This part closes the cabinet of a mobile robot and carries its arm. The cabinet measures 616.96 x 896.96 mm inside its skin, with 48.5 mm corners. A welded ring inside bears the part, leaving an opening 496 x 776 mm; its six M6 nuts lie, from the cabinet's centre, at x = ±280 and y = -380, -100 and +380 mm.

The arm's foot stands at y = -270. It is 156 mm across, with four M8 threads on a 132 mm circle at 45° and a 6 mm dowel hole 66 mm toward -y. Six M6 screws on a 97 mm circle, with 11 mm counterbores, enter the foot from below and must stay reachable; the cables rise between them. The arm tilts the foot with up to 270 N m. The top must be smooth to wipe. 60 a year.

A flat plate is enough, laser-cut from 12.7 mm aluminium 6061-T6 and powder-coated; a ribbed sheet would need welding and would not stay as flat under the foot.

The 270 N m splits into 135 N m toward each side. Of the 280 mm strip between the screw rows, the holes under the foot leave about 208 mm, and there 12.7 mm of plate sees 135,000 / 5,590 = 24 MPa.

The outline leaves 0.5 mm to the skin all round. The six M6 screws are countersunk, so nothing stands up.

Under the foot a 108 mm hole just clears the counterbores on the 97 mm circle, so the arm's screws can be reached from inside the cabinet. It leaves 7.5 mm of metal to the four 9 mm holes, through which M8 screws hold the foot from below. A reamed 6 mm hole takes the dowel that sets the arm's direction.

The model, in CadQuery:

```python
"""Arm cabinet top."""

import cadquery as cq

CLEAR = {3: 3.4, 4: 4.5, 5: 5.5, 6: 6.6, 8: 9, 10: 11, 12: 13.5, 16: 17.5, 20: 22}
SUNK = 2.24  # head of an ISO 10642 screw, in diameters
BASE = dict(width=620, length=900, corner=50, skin=1.52)
CABINET = dict(lid=12.7, screw=6, screws=((-280, -380), (280, -380), (-280, -100), (280, -100), (-280, 380), (280, 380)), mount_y=-270,
               bore=108)
MOUNT_PIN = (6, 20)  # clocks an arm's foot or the pedestal
ARM_FOOT = dict(circle=132, screw=8, screws=4)


def plan(v, inside=0.0):
    """The outline of a vehicle, or one that lies so far inside it."""
    return cq.Sketch().rect(v["width"] - 2 * inside, v["length"] - 2 * inside).vertices().fillet(v["corner"] - inside)


def make_cabinet_top(mount):
    """Carries the arm's foot or the torso's pedestal, screwed on from below."""
    d, lid = CABINET["screw"], CABINET["lid"]
    centre = cq.Workplane("XY", origin=(0, CABINET["mount_y"], lid))
    return (
        cq.Workplane("XY")
        .placeSketch(plan(BASE, BASE["skin"] + 0.5))
        .extrude(lid)
        .copyWorkplane(cq.Workplane("XY", origin=(0, 0, lid)))
        .pushPoints(CABINET["screws"])
        .cskHole(CLEAR[d], SUNK * d, 90)
        .copyWorkplane(centre)
        .hole(CABINET["bore"])
        .copyWorkplane(centre)
        .polarArray(mount["circle"] / 2, 45, 360, mount["screws"])
        .hole(CLEAR[mount["screw"]])
        .copyWorkplane(centre)
        .pushPoints([mount_pin(mount)])
        .hole(MOUNT_PIN[0])
    )


def mount_pin(k):
    """Where the dowel of a foot or pedestal stands."""
    return 0, -k["circle"] / 2


result = make_cabinet_top(ARM_FOOT)
```
